Please design a wood saw blade for a folding multitool. It lives in a slot on the outside of a handle and is pulled out by a fingernail, which can reach it 72 to 82 mm from the pivot. Users cut small branches, often green and wet, and pull toward themselves.

From the pivot, with x toward the pliers' nose and y toward the handle's back, the shut blade lies along −x. The slot is 2.7 mm wide and ends at x = −82; 0.2 mm washers sit on both sides of the tang, on a 3.96 mm pin. The slot's floor, a flange bent out of the inner wall with a 1.8 mm inside radius, is at y = −6.9, and the floor's end, at x = 5.8, must stop the blade at 180 degrees. A lock leaf then springs in from the inner side, 4.3 mm behind the pivot, leaning 8 degrees, to a depth of 0.85 mm. Its pip, 2.3 mm across and 0.4 mm high at (−8, 1.05), holds the blade shut.

The tip must take 50 N. We make 150,000 a year.

A thin saw jams in wet wood unless its teeth cut wider than its back. Setting the teeth sideways would use up the slot, so I taper the blade instead: each side is ground at 1 degree, which leaves about 2.0 to 2.1 mm at the teeth and 1.65 mm at the spine. The tang keeps the full 2.3 mm that the washers allow.

There are 18 teeth at 3.5 mm, each with its steep face toward the handle, at 8 degrees of negative rake, so they cut on the pull. They are bevelled from left and right in turn and make two rows of points. The gullets leave room for chips. They are blanked round, but the bevels as drawn cut away the 0.6 mm radius at the foot of each steep face and leave a sharp corner, where hardened steel can start to crack; the grinding wheel's edge must be rounded to 0.6 mm before the teeth are ground.

The blade is blanked from 420 stainless and hardened to 54 HRC before its sides and teeth are ground. Its tang has a shoulder for the 180 degree stop, a ramped heel for the leaf, a dimple for the pip and a kick that rests on the floor, so the teeth touch nothing when shut. The nail hook is at the tip.

The part in CadQuery (millimetres):

```python
"""Saw."""

from math import cos, radians, sin, tan
import cadquery as cq

HALF_SPAN = 8.1
PIVOT_D = 4
FRAME_T = 1.2
BLADE_T = 2.3
SHOULDER_X = 5.8
FLOOR_Y = FRAME_T - HALF_SPAN
HEEL_D = 4.3
HEEL_TILT = 8
HEEL_RAMP = 8
LOCK_UP = 0.85
PIP_AT = cq.Vector(-8, 1.05)
PIP_D = 2.3
DETENT_BIAS = 0.08
DIMPLE_DEPTH = 0.5
DIMPLE_AT = PIP_AT + cq.Vector(0, DETENT_BIAS)  # off centre, so that the pip's flank draws the blade onto its kick
BLADE_TANG_R = 5.7
KICK = [(-8.3, FLOOR_Y, 0.5), (-5.5, FLOOR_Y, 1), (-2, -5)]  # lies on the flange when shut
KICK_EDGE, KICK_GRIND = [(-10.5, FLOOR_Y), (-2.5, FLOOR_Y)], (-0.45, 52)  # chamfered to clear the flange's bend and to take the pip on
NOTCH_Y = 5.3
SAW_SPINE, SAW_PLUNGE_X = [(-SHOULDER_X, 7.8, 0.2), (-77, 6.3, 1.2)], -12
NAIL_HOOK = [(-77, 4.4, 0.4), (-75.8, 3.9, 0.6), (-76.2, 2.6, 0.6), (-78.3, 2.6, 1), (-79.5, -1.5, 0.5)]
SAW_T, SAW_TAPER, SAW_TEETH, SAW_PITCH, SAW_FROM, SAW_SLOPE = 1.9, 1, 18, 3.5, cq.Vector(-14, -5.6), 3.6
SAW_FLANK, SAW_RAKE, SAW_GULLET, SAW_GRIND = 2.2, 8, 1.4, (-0.95, 60)  # the teeth are bevelled from left and right in turn


def outline(corners):
    """A face through the corners of an outline."""
    face = cq.Face.makeFromWires(cq.Wire.makePolygon([cq.Vector(*c[:2]) for c in corners], close=True))
    for x, y, *radius in corners:
        if radius:
            point = cq.Vector(x, y)
            corner = min(face.Vertices(), key=lambda v: (v.Center() - point).Length)
            face = face.fillet2D(radius[0], [corner])
    return face


def polar(r, angle):
    return cq.Vector(r * cos(radians(angle)), r * sin(radians(angle)))


def bevel(edge, grind, side=1, before=0):
    """What is ground off along an edge. The metal lies to its left, and rises from a height at an angle; side -1 is the underside."""
    start, end = [cq.Vector(*p) for p in edge]
    along = (end - start).normalized()
    start = start - along * before
    left = cq.Vector(0, 0, 1).cross(along)
    z, slope = grind[0], tan(radians(grind[1]))
    top = BLADE_T / 2 + 1
    width = (top - z) / slope
    return (
        cq.Workplane(cq.Plane(origin=start, xDir=left, normal=along))
        .polyline([(-1, side * (z - slope)), (width, side * top), (width, side * (top + 1)), (-1, side * (top + 1))])
        .close()
        .extrude((end - start).Length)
    )


def blade_blank(corners):
    """A round for the leaf to ride on, a shoulder and a kick."""
    face = outline([(0, 0), (0, BLADE_TANG_R), (-SHOULDER_X, NOTCH_Y, 0.5), *corners, *KICK])
    leaf = cq.Workplane(obj=cq.Solid.extrudeLinear(face, cq.Vector(0, 0, BLADE_T))).translate((0, 0, -BLADE_T / 2))
    return cq.Workplane("XY").circle(BLADE_TANG_R).extrude(BLADE_T).translate((0, 0, -BLADE_T / 2)).union(leaf)


def long_blade(blank):
    heel = (
        cq.Workplane("XY")
        .box(5, 20, 10, centered=(False, True, True))
        .rotate((0, 0, 0), (0, 1, 0), -HEEL_RAMP)
        .translate((HEEL_D, 0, BLADE_T / 2 - LOCK_UP))
        .rotate((0, 0, 0), (0, 0, 1), HEEL_TILT)
    )
    pivot = cq.Workplane("XY").circle(PIVOT_D / 2).extrude(BLADE_T, both=True)
    dimple = (
        cq.Workplane("XY", origin=(DIMPLE_AT.x, DIMPLE_AT.y, BLADE_T / 2 - DIMPLE_DEPTH))
        .circle(PIP_D / 2)
        .extrude(DIMPLE_DEPTH + 1)
    )
    return blank.cut(heel).cut(pivot).cut(dimple).cut(bevel(KICK_EDGE, KICK_GRIND))


def saw_flanks(count=SAW_TEETH):
    """The cutting face of each tooth, from its point to the gullet."""
    tips = [SAW_FROM + polar(k * SAW_PITCH, 180 - SAW_SLOPE) for k in range(count, 0, -1)]
    return [[p.toTuple()[:2] for p in (tip, tip + polar(SAW_FLANK, 90 - SAW_SLOPE - SAW_RAKE))] for tip in tips]


def saw_blank(count=SAW_TEETH):
    floor = polar(SAW_GULLET, -SAW_SLOPE - SAW_RAKE)
    teeth = [p for tip, (x, y) in saw_flanks(count) for p in (tip, (x, y, 0.6), (x + floor.x, y + floor.y, 1))]
    return blade_blank([*SAW_SPINE, *NAIL_HOOK, *teeth, (SAW_FROM.x, SAW_FROM.y), (SAW_FROM.x + 4, SAW_FROM.y)])


def thinned(blade, taper=0):
    """The saw is ground thinner than its tang."""
    for side in (1, -1):
        blade = blade.cut(
            cq.Workplane("XY")
            .box(80, 30, 1, centered=(False, True, True))
            .translate((SAW_PLUNGE_X - 80, 0, side * (SAW_T + 1) / 2))
            .rotate((0, 0, 0), (1, 0, 0), -side * taper)
        )
    return blade


saw = thinned(long_blade(saw_blank()), SAW_TAPER)
for k, flank in enumerate(saw_flanks()):
    saw = saw.cut(bevel(flank, SAW_GRIND, (-1) ** k, before=1))

result = saw
```
